- Carries one corner of a patrol robot's deck, and the strut bolted there, above the welded chassis frame.
- Datum: the upper face of a mild steel cross tube, 25 mm wide. The post stands on the tube's centre line and is welded to it.
- On top it is welded to an 8 mm steel pad, whose underside lies 91.2 mm above the datum. The pad reaches 19 to 52 mm from the post's axis.
- Worst load, when someone pushes the robot's head until it tips: 150 N along the post and 30 N m of bending at its foot.
- Wheel spray reaches it.
- 400 a year.

Bending governs: 30 N m against only 150 N of direct load. A square tube of 25 × 25 × 2 mm has a section modulus of about 1,250 mm³, so the stress is 24 N/mm², a tenth of what S235 bears.

The size comes from the cross tube. At 25 mm the post covers its full width without overhanging, and both walls line up. Mild steel welds to its steel neighbours without special filler.

It is sawn square to 91.2 mm and needs no holes, since all screws go into the pad. That length sets the deck's height, so the four posts of a frame are cut to one stop. The post is coated after welding, together with the frame, against the spray.

The model, in OpenSCAD:

```openscad
// Corner post, upright along z. The origin is at half its length, 45.6 mm above the cross tube's upper face.

$fn = 96;

CHASSIS_WALL = 2.8;
BODY_Z = 115;
DECK_Z = 332;
HANGER_L = 85;
TUBE = 25;
TUBE_WALL = 2;
FRAME_Z = BODY_Z + HANGER_L;
FRAME_TOP = FRAME_Z + TUBE;
PAD_T = 8;
DECK_T = 5;
DECK_PLATE_Z = DECK_Z - CHASSIS_WALL - DECK_T;
POST_L = DECK_PLATE_Z - PAD_T - FRAME_TOP;

module rounded_square(size, r) {
    offset(r = r)
        square(size - 2 * r, center = true);
}

linear_extrude(height = POST_L, center = true)
    difference() {
        rounded_square(TUBE, 1.5 * TUBE_WALL);
        rounded_square(TUBE - 2 * TUBE_WALL, 0.5 * TUBE_WALL);
    }
```
